A gearbox that tilts two thruster planes on one cross shaft needs a seat on the edge of a 10 mm titanium web, which runs fore and aft under the middle of the shaft. Measured from the shaft's axis and the web's mid-plane, the web's edge lies 94 mm down. The gearbox foot lies 84 mm down, is 160 mm long and 80 mm wide, and has M8 threads at (±60, ±26) and a round hole at (35, 26) and a slot at (−35, −26) for 6 mm dowels; there is room for 100 mm fore and aft. The planes bring 180 N m about the shaft, 208 N m of roll and 320 N of thrust, the tubes round the shaft have only 0.1 mm of play a side in the hull, and four seats a year go into sea water without a coating.

The seat has to place the gearbox closely, because the shaft tubes have 0.1 mm of play. Screws in 9 mm clearance holes could let it shift by 0.5 mm. Two holes reamed to 5.97 mm therefore grip 6 mm dowels, set on a diagonal 87 mm apart.

It is a plain plate of titanium grade 2, which welds to the web. A laser cuts it from 10 mm stock at 160 × 100 mm, and the screw holes are drilled. The weld can shift and bow the plate by more than the tubes' 0.1 mm, so the dowel holes are drilled and reamed only after welding, through a jig set to the shaft's line. Shims can only raise the gearbox, and 94 − 10 = 84 mm leaves no room for them, so the plate's top is first dressed down where it stands high, and the gearbox foot is then shimmed true to that line.

Roll is the hard load: 208 N m over the 52 mm between screw rows is 4 kN a side. It bends the plate at the web's face with 4,000 × 21 = 84 N m, or 84,000 / 2,667 = 31 MPa. Screws enter from below, where both rows are clear of the web.

The part in CadQuery (millimetres):

```python
"""Drive seat."""

import cadquery as cq

PLATE = 10
BOX_X = 80
BOX_Y = 40
BOX_Z = (-84, 110)
BOX_FEET = [(x, y) for x in (-60, 60) for y in (-26, 26)]
DOWELS = [(35, 26), (-35, -26)]
DOWEL_HOLES = (5.97, 6.02)

result = (
    cq.Workplane("XY", origin=(0, 0, BOX_Z[0]))
    .rect(2 * BOX_X, 2 * (BOX_Y + PLATE))
    .extrude(-PLATE)
    .pushPoints(BOX_FEET)
    .hole(9)
    .pushPoints(DOWELS)
    .hole(DOWEL_HOLES[0])
)
```
